A rubber track is tensioned by sliding its front axle with two M12 screws, one on each side of the wheel fork. Design the lug that each screw pushes against.

The lug is welded square to the flat 5 mm leg of the fork. The screw runs parallel to the leg, its axis 19 mm off the leg's face, and passes through the lug with a nut (18 across flats) on either side. Behind the lug the leg has a slot 20.5 mm high, centred on the screw's height, so there is nothing to weld to there. The welded fork may be up to 0.7 mm out of place at each screw.

Each screw pushes with 1 kN. On the inboard side the mower's deck passes 53 mm from the leg's face. Mud and water all day. 1,600 a year.

The lug is a short cantilever: 1 kN at 19 mm gives 19 N m at the weld. I make it 40 mm wide so that it bridges the 20.5 mm slot and lands on almost 10 mm of leg above and below. Only those two lands count. In 8 mm plate they see about 91 MPa, which S235 carries well; 4 mm plate would see four times that and yield.

The hole is 13.5 mm, so a 12 mm screw still passes when the fork is welded slightly wide or narrow. The lug reaches 35 mm from the leg, which leaves 9 mm of plate beyond the hole and 18 mm to the passing deck. The outer corners are rounded to 6 mm. It is a plain laser-cut blank with no bends, coated after welding.

The model, in FreeCAD:

```python
"""Tension lug."""

import FreeCAD as App
import Part
from FreeCAD import Vector

CLEAR = {3: 3.4, 4: 4.5, 5: 5.5, 6: 6.6, 8: 9, 10: 11, 12: 13.5, 20: 20.5}  # clearance holes
LUG_T = 8
LUG_W = 40
LUG_OUT = 32
SCREW_OUT = 19

lug = Part.makeBox(LUG_OUT + 3, LUG_W, LUG_T, Vector(0, -LUG_W / 2, 0))
corners = [
    e
    for e in lug.Edges
    if abs(e.CenterOfMass.x - (LUG_OUT + 3)) < 1e-6 and abs(e.CenterOfMass.z - LUG_T / 2) < 1e-6
    and abs(abs(e.CenterOfMass.y) - LUG_W / 2) < 1e-6
]
lug = lug.makeFillet(6, corners)
lug = lug.cut(Part.makeCylinder(CLEAR[12] / 2, LUG_T + 2, Vector(SCREW_OUT, 0, -1)))

result = lug
Part.show(result)
```
